- Last stage of a robot's telescopic arm, carrying tool and tool lines; 200 a year.
- Datum: x forward from the rail's seat, y outboard, z up from the rail's lower end.
- Rail: 690 long, M4 from z 15 every 60. Its two blocks are 34 wide; the stage that holds them has its face at x −24.
- Grease nipples face outboard at x −18, z 69.5 and 196.5 when raised.
- Tool foot on the seat: M5 at y ±9, z −60, −20.
- On the sides, y ±21, M4 at x 4: belt clamp inboard, z 482.5, 517.5; outboard, switch flag z 104, 120 and chain bracket z 554, 646.
- Catch on the top end, z 740: M4 at x 4, y 0, ±12.
- Three 6 mm tubes and a 4 mm lead enter outboard near z 600 and leave below.
- Load: 5 kg, 930 below the lower block, at 5 m/s² sideways.

The section does three jobs at once, which suits an extrusion. At the back, a channel 36 mm wide straddles the 34 mm blocks. An 8 mm web carries the rail and takes the side and end screws in its edges. In front of it a closed duct of 36 × 9.5 mm takes the four tool lines side by side.

Outside it is 40 × 42 mm with 3 mm sides. Fully out, the payload bends it sideways by 25 × 930³ / (3 × 69,000 × 132,000) = 0.7 mm, which must settle before the tool grips.

The rail's seat is routed 2 mm deep and leaves a 3 mm shoulder to align the rail. Two notches in the outboard wall let a grease gun reach the nipples with the arm up, and a slotted window admits the lines. The 818 mm length is powder coated, with the rail's seat, its shoulder and the threads masked.

The model, in CadQuery:

```python
"""Product second stage. The brief's datum lies at (51, 0, 260) here, and outboard is -y."""

import cadquery as cq

PITCH = {4: 0.7, 5: 0.8}
GUIDE_W, BLOCK_L, BLOCK_H = 15, 57, 24
SEAT_STOCK, SHOULDER = 2, 3  # every rail seat is cut so deep, and leaves a datum shoulder at least so wide beside the rail
RAIL_START, RAIL_LENGTH, RAIL_FIRST = 260, 690, 15
RAIL_PITCH = 60
BRACKET_TOP = 1006
STAGE_X = 27
UP_SWITCH_Z = 372
FLAG_SCREWS = (-8, 8)
FINGER_Z = 760
FINGER_SCREWS = (-17.5, 17.5)
SLIDE_BLOCK_Z = (298, 425)
SLIDE_WEB = (STAGE_X + BLOCK_H, STAGE_X + BLOCK_H + 8)
SLIDE_X, SLIDE_W, SLIDE_WALL, SLIDE_Z = (31, 71), 21, 3, (182, 1000)
SLIDE_SCREW_X = sum(SLIDE_WEB) / 2
DUCT_X = (SLIDE_WEB[1], SLIDE_X[1] - 2.5)
DUCT_WINDOW, GREASE_NOTCH = 8, (10, 33)  # with the arm raised, two notches open on the nipples of the second stage's blocks
CATCH_SCREWS = (-12, 0, 12)
HANGER_SCREW_Z = (-192, -100)
HANGER_TABS = (-183, -112)
FOOT_SCREW_W = (-9, 9)
FOOT_SCREW_Z = (200, 240)


def taps(body, plane, size, spots, depth, blind=False):
    """Tapped holes; a blind one is drilled three pitches deeper."""
    body = body.cut(plane.pushPoints(spots).circle(size / 2).extrude(depth))
    if blind:
        drill = round(size - PITCH[size] + 0.01, 1)
        way = 1 if depth > 0 else -1
        body = body.cut(plane.pushPoints(spots).circle(drill / 2).extrude(depth + way * 3 * PITCH[size]))
    return body


def second_stage():
    (back, front), (web, web_front), inner = SLIDE_X, SLIDE_WEB, SLIDE_W - SLIDE_WALL
    length = SLIDE_Z[1] - SLIDE_Z[0]
    base = (0, 0, SLIDE_Z[0])

    half = [(web, inner), (back, inner), (back, SLIDE_W), (front, SLIDE_W)]
    stage = (
        cq.Workplane("XY", origin=base)
        .polyline(half + [(x, -y) for x, y in half[::-1]])
        .close()
        .extrude(length)
        .edges("|Z and >X")
        .fillet(2)
        .edges("|Z")
        .filter(lambda e: e.Center().x < web + 1)
        .fillet(0.5)
    )
    duct = (
        cq.Workplane("XY", origin=base)
        .center(sum(DUCT_X) / 2, 0)
        .rect(DUCT_X[1] - DUCT_X[0], 2 * inner)
        .extrude(length)
        .edges("|Z")
        .fillet(0.5)
    )
    shoulder = cq.Workplane("XY", origin=(web - SEAT_STOCK, GUIDE_W / 2, RAIL_START)).box(
        SEAT_STOCK, SHOULDER, RAIL_LENGTH, centered=False
    )
    stage = stage.cut(duct).union(shoulder)

    seat = cq.Workplane("YZ", origin=(web, 0, 0))
    rail_holes = range(RAIL_START + RAIL_FIRST, RAIL_START + RAIL_LENGTH, RAIL_PITCH)
    stage = taps(stage, seat, 4, [(0, z) for z in rail_holes], web_front - web)
    stage = taps(stage, seat, 5, [(y, z) for y in FOOT_SCREW_W for z in FOOT_SCREW_Z], web_front - web)

    inboard_side = cq.Workplane("XZ", origin=(0, SLIDE_W, 0))
    stage = taps(stage, inboard_side, 4, [(SLIDE_SCREW_X, FINGER_Z + z) for z in FINGER_SCREWS], 11, blind=True)

    # on the outboard side, sketches run along z first, then x
    outboard_side = cq.Workplane("ZX", origin=(0, -SLIDE_W, 0))
    screw_z = [BRACKET_TOP + z for z in HANGER_SCREW_Z] + [UP_SWITCH_Z + z for z in FLAG_SCREWS]
    stage = taps(stage, outboard_side, 4, [(z, SLIDE_SCREW_X) for z in screw_z], 10, blind=True)

    top = cq.Workplane("XY", origin=(0, 0, SLIDE_Z[1]))
    stage = taps(stage, top, 4, [(SLIDE_SCREW_X, y) for y in CATCH_SCREWS], -12, blind=True)

    notch_start, notch_end = back - 4, GREASE_NOTCH[1]
    notches = (
        outboard_side
        .pushPoints([(z + BLOCK_L / 2 + 3, (notch_start + notch_end) / 2) for z in SLIDE_BLOCK_Z])
        .slot2D(notch_end - notch_start + GREASE_NOTCH[0], GREASE_NOTCH[0], 90)
        .extrude(SLIDE_WALL)
    )
    window = (BRACKET_TOP + HANGER_TABS[0] + 5, BRACKET_TOP + HANGER_TABS[1] - 5)
    duct_window = (
        outboard_side
        .pushPoints([(sum(window) / 2, sum(DUCT_X) / 2)])
        .slot2D(window[1] - window[0] + DUCT_WINDOW, DUCT_WINDOW)
        .extrude(SLIDE_WALL)
    )
    return stage.cut(notches).cut(duct_window)


result = second_stage()
```
